A robot's shoulder motor sticks out of the side of its turret, and this cover keeps daily hosing off it, to IP67. The turret offers a flat rim whose outline is a band round two circles: 124 mm radius about the datum, and 122 mm about a point 8 mm ahead and 116 above; M6 threads lie 116 mm from the datum at 178, 236, 295 and 354°, and 114 mm from the upper point at 0, 57, 115 and 172°, counted upward from straight ahead, under a foam gasket 1.2 mm thick when squeezed. The motor's axis is 5 mm ahead of the datum and 14 below, its body is 127 mm across flats, and it reaches 101 mm beyond the rim; 1,200 covers are needed a year.

The motor needs a hood over 100 mm deep, with a rim stiff enough to squeeze a gasket between screws up to 128 mm apart. A sand casting in A356 gives both in one piece.

The hood stands 119 mm above the gasket. With a 4.5 mm wall, that leaves 14.5 mm between its inside and the motor's end.

Its sides start 15 mm inside the rim and lean in by 3 to 7°, more than the pattern needs to draw. A 36 mm radius runs round the outer edge, so that edge rinses clean.

The rim is cast 13 mm thick, faced to 10 on its sealing side, and spot-faced to 8 under the eight M6 heads, in 12 mm seats. Only the sealing face, holes and seats are machined, and the cover is then painted.

The model, in CadQuery:

```python
"""Turret cover, drawn where it sits on the robot: X is ahead, Z is up, and the cover stands out toward -Y.

The brief's datum lies at X 70, Z 560, and the turret's rim at Y -122.
"""

import math
import cadquery as cq

STOCK = 3
DRAFT = 1.5
GASKET_GAP = 1.2
CLEARANCE = {3: 3.4, 4: 4.5, 5: 5.5, 6: 6.6, 8: 9, 10: 11, 12: 13.5, 16: 18}
COUNTERBORE = {3: 6.5, 4: 8, 5: 9.5, 6: 12, 8: 15, 10: 18, 12: 20, 16: 34}
TURRET_HATCH, TURRET_HATCH_FACE = [(78, 676, 122), (70, 560, 124)], -122
TURRET_CROWN, TURRET_CROWN_FACE = [(80, 680, 94), (74, 556, 98)], -242
TURRET_HATCH_SCREWS = [(0, (0, 57, 115, 172)), (1, (178, 236, 295, 354))]  # circle, angles


def polar(radius, angle, about=(0, 0)):
    return about[0] + radius * math.cos(math.radians(angle)), about[1] + radius * math.sin(math.radians(angle))


def on_side(y):
    """A workplane at that Y, facing -Y, with X and Z as its axes."""
    return cq.Workplane("XZ", origin=(0, y, 0))


def grown(circles, by):
    return [(u, v, r + by) for u, v, r in circles]


def along_rim(circles, angles, inset):
    """Screw places on a cover's rim."""
    return [polar(circles[k][2] - inset, angle, circles[k]) for k, some in angles for angle in some]


def outline(plane, circles):
    """Draws the band round two circles."""
    a, b = circles
    ahead = math.degrees(math.atan2(b[1] - a[1], b[0] - a[0]))
    lean = math.degrees(math.acos((a[2] - b[2]) / math.dist(a[:2], b[:2])))
    start, end = ahead + lean, ahead - lean + 360  # where the band touches both circles
    return (
        plane.moveTo(*polar(a[2], start, a))
        .threePointArc(polar(a[2], (start + end) / 2, a), polar(a[2], end, a))
        .lineTo(*polar(b[2], end, b))
        .threePointArc(polar(b[2], ahead, b), polar(b[2], start, b))
        .close()
    )


def drum(circles, y0, y1, edge, crown=None):
    """A drafted boss from y0 out to y1, with its far edge rounded; crown is its far outline where it slopes more than the draft."""
    foot = outline(on_side(y0), circles)
    if crown:
        boss = outline(foot.workplane(offset=y0 - y1), crown).loft(ruled=True)
    else:
        boss = foot.extrude(y0 - y1, taper=DRAFT)
    return boss.faces("<Y").edges().fillet(edge)


TURRET_SCREWS = along_rim(TURRET_HATCH, TURRET_HATCH_SCREWS, 8)
HOOD_FLANGE, HOOD_WALL, HOOD_INSET, HOOD_EDGE = 8, 4.5, 15, 36

under = TURRET_HATCH_FACE - GASKET_GAP

# Outside and hollow of a deep cover with a screw flange
flange = drum(TURRET_HATCH, under + STOCK, under - HOOD_FLANGE - 2, 3)
dome = drum(grown(TURRET_HATCH, -HOOD_INSET), under - 2, TURRET_CROWN_FACE, HOOD_EDGE, TURRET_CROWN)
hollow = drum(
    grown(TURRET_HATCH, -HOOD_INSET - HOOD_WALL),
    under + STOCK,
    TURRET_CROWN_FACE + HOOD_WALL,
    HOOD_EDGE - HOOD_WALL,
    grown(TURRET_CROWN, -HOOD_WALL),
)

# The cover's sealing face and its recessed screw holes
facing = on_side(under).rect(2600, 2600).extrude(-60)
holes = on_side(under).pushPoints(TURRET_SCREWS).circle(CLEARANCE[6] / 2).extrude(HOOD_FLANGE + 2)
spot_faces = on_side(under - HOOD_FLANGE).pushPoints(TURRET_SCREWS).circle(COUNTERBORE[6] / 2).extrude(20)

result = flange.union(dome).cut(hollow).cut(facing).cut(holes).cut(spot_faces)
```
